- Output shaft of a small angle grinder, up to 5,700 rpm.
- Datum: the shoulder that accessories seat on. Below it, an M14 x 2 nose, 22 mm long.
- Main bearing: 12 x 32 x 10 mm, 7 to 17 mm above the datum, inner ring 18.4 mm outside. It locates the shaft endways.
- Bevel gear: 10 mm bore, 17.3 to 28 mm above, driven by a 3 x 3 x 8 mm key and kept on by a 1 mm clip.
- Top bearing: 6 mm bore, 37 to 42 mm above; the shaft floats in it.
- Load: 200 N sideways from a belt roller, 44 mm below the datum.
- 4,000 a year.

The roller's load hangs 56 mm below the middle of the main bearing. With 27.5 mm between bearings, the top one pushes back with about 410 N. The weakest place is the lower end of the keyway, 21 mm from that bearing: 8.6 N m on a slotted 10 mm shaft, roughly 80 mm³ of section modulus, is about 110 MPa. It reverses every turn, so I take 42CrMo4.

The diameters step down from the main bearing to the tip, 12, 10 and 6 mm, so each part goes on from above. The main bearing and the gear are pressed on, over seats 0.008 and 0.016 mm larger than their bores; only the top bearing slides. Below the main bearing an 18 mm shoulder touches only its inner ring, then widens to a 25 mm collar that gives accessories a broad seat. A relief 11 mm in diameter and 3 mm long lets the thread finish before the shoulder, so the accessory seats fully.

Both bearing seats are turned in one chucking so that they share an axis. The seats of bearings and gear are then ground, and the keyway is milled.

CAD program (CadQuery, mm):

```python
"""Spindle. z points up, and the datum shoulder is at z = -35."""

import cadquery as cq

B6201 = (12, 32, 10, 18.4)
B696 = (6, 15, 5, 8.9)
SHAFT_FIT = 0.008
LOWER_BEARING, UPPER_BEARING, SPINDLE_SHOULDER, SPINDLE_END = -28, 2, -35, -57
CROWN_FACE = -7
CROWN_BORE = 10
KEY_W = 3
KEY_L = 8
KEY_SEAT = 3.2
KEY_Z = -12.5


def turned(*profile):
    """A solid of revolution about z from (radius, z) corners."""
    return cq.Workplane("XZ").polyline(profile).close().revolve(360, (0, 0, 0), (0, 1, 0))


def tube(outside, bore, length):
    return cq.Workplane("XY").circle(outside / 2).circle(bore / 2).extrude(length)


GEAR_BACK = LOWER_BEARING + B6201[2]
CLIP_GROOVE, CLIP_Z = (8, 1.05), CROWN_FACE + 0.4
TIP_R, GEAR_R, SEAT_R, TIP_ROOT = B696[0] / 2 - 0.01, CROWN_BORE / 2 + SHAFT_FIT, (B6201[0] + SHAFT_FIT) / 2, UPPER_BEARING - 0.4
SPINDLE_TOP = [(2.6, 6.5), (TIP_R, 6.1), (TIP_R, TIP_ROOT), (3.6, TIP_ROOT), (GEAR_R, 0.2), (GEAR_R, GEAR_BACK - 0.2),
               (5.6, GEAR_BACK - 0.2), (SEAT_R, GEAR_BACK - 0.6), (SEAT_R, LOWER_BEARING), (9, LOWER_BEARING), (12.5, LOWER_BEARING - 1.5)]
SPINDLE_NOSE = [(5.5, SPINDLE_END), (7, SPINDLE_END + 1.5), (7, SPINDLE_SHOULDER), (12.5, SPINDLE_SHOULDER)]  # M14 x 2
THREAD_RELIEF = (11, 3)


def make_gear_key():
    return (
        cq.Workplane("YZ", origin=(KEY_SEAT, 0, KEY_Z))
        .slot2D(KEY_L, KEY_W, 90)
        .extrude(KEY_W)
    )


part = turned((0, SPINDLE_END), *SPINDLE_NOSE, *SPINDLE_TOP[::-1], (0, SPINDLE_TOP[0][1]))
for z, groove in ((CLIP_Z, CLIP_GROOVE), (SPINDLE_SHOULDER - THREAD_RELIEF[1], THREAD_RELIEF)):
    part = part.cut(tube(16, *groove).translate((0, 0, z)))

result = part.cut(make_gear_key())
```
